At each corner of a triangular floor frame, four beam ends and a pedestal for two hydraulic legs must be tied together by one upright plate.

Positions are from the middle of the plate's bottom edge, at floor level:

- Beam ends, 100 mm high with 5 mm walls: centred 92 and 208 mm to each side. Cut at an angle, each covers 115 mm of width. They are welded to the plate, which must close their bores.
- Pedestal sole: 510 mm wide, from 100 to 112 mm high, welded against the same face.
- Central rib: 12 mm thick, reaching 320 mm high. Its tab is 12 mm thick and 9 mm long, from 120 to 220 mm high, and must be located and welded from outside.
- The two legs together push outward with up to 39 kN.
- Indoor use, painted. Thirty are needed each year.

One flat plate does all of this, so it is laser-cut from 12 mm S235, which welds readily to the beams. No bending or machining is needed.

The lower part is 520 mm wide and 112 mm high. It covers the beam bores but stops about 5.5 mm short of the outermost wall's outside, which leaves a ledge for a fillet weld. Its shoulders are level with the top of the sole. The plate stands above the sole over 410 mm, less 12 mm for the rib. If a fillet weld with a 5 mm throat along those 398 mm took all 39 kN, its stress would be about 20 MPa, which is low for S235.

Above the shoulders the plate is 410 mm wide up to 250 mm, then rises to a point at 320 mm, where the rib ends. The slot is 12.4 × 100.4 mm, 0.2 mm clear of the tab all round. The 9 mm tab stops 3 mm below the outer face, and that pocket takes a plug weld.

The part in CadQuery (millimetres):

```python
"""Corner plate, drawn lying flat: y is the height above the floor, and z the thickness."""

import cadquery as cq

BEAM = 100
PLATE = 12  # thickness of this plate, the sole and the rib
CORNER_W, GABLE_W, GABLE_EAVE, GABLE_TOP = 520, 410, 250, 320
RIB_TAB = (120, 220)
TAB_PLAY = 0.2


def both_sides(half):
    """An outline from its right half."""
    return [*half, *[(-x, y) for x, y in reversed(half) if x]]


SOLE_TOP = BEAM + PLATE
CORNER_OUTLINE = both_sides([(CORNER_W / 2, 0), (CORNER_W / 2, SOLE_TOP), (GABLE_W / 2, SOLE_TOP), (GABLE_W / 2, GABLE_EAVE), (0, GABLE_TOP)])
CORNER_SLOT = both_sides([(PLATE / 2 + TAB_PLAY, RIB_TAB[0] - TAB_PLAY), (PLATE / 2 + TAB_PLAY, RIB_TAB[1] + TAB_PLAY)])

result = (
    cq.Workplane("XY")
    .polyline(CORNER_OUTLINE).close()
    .polyline(CORNER_SLOT).close()
    .extrude(PLATE)
)
```
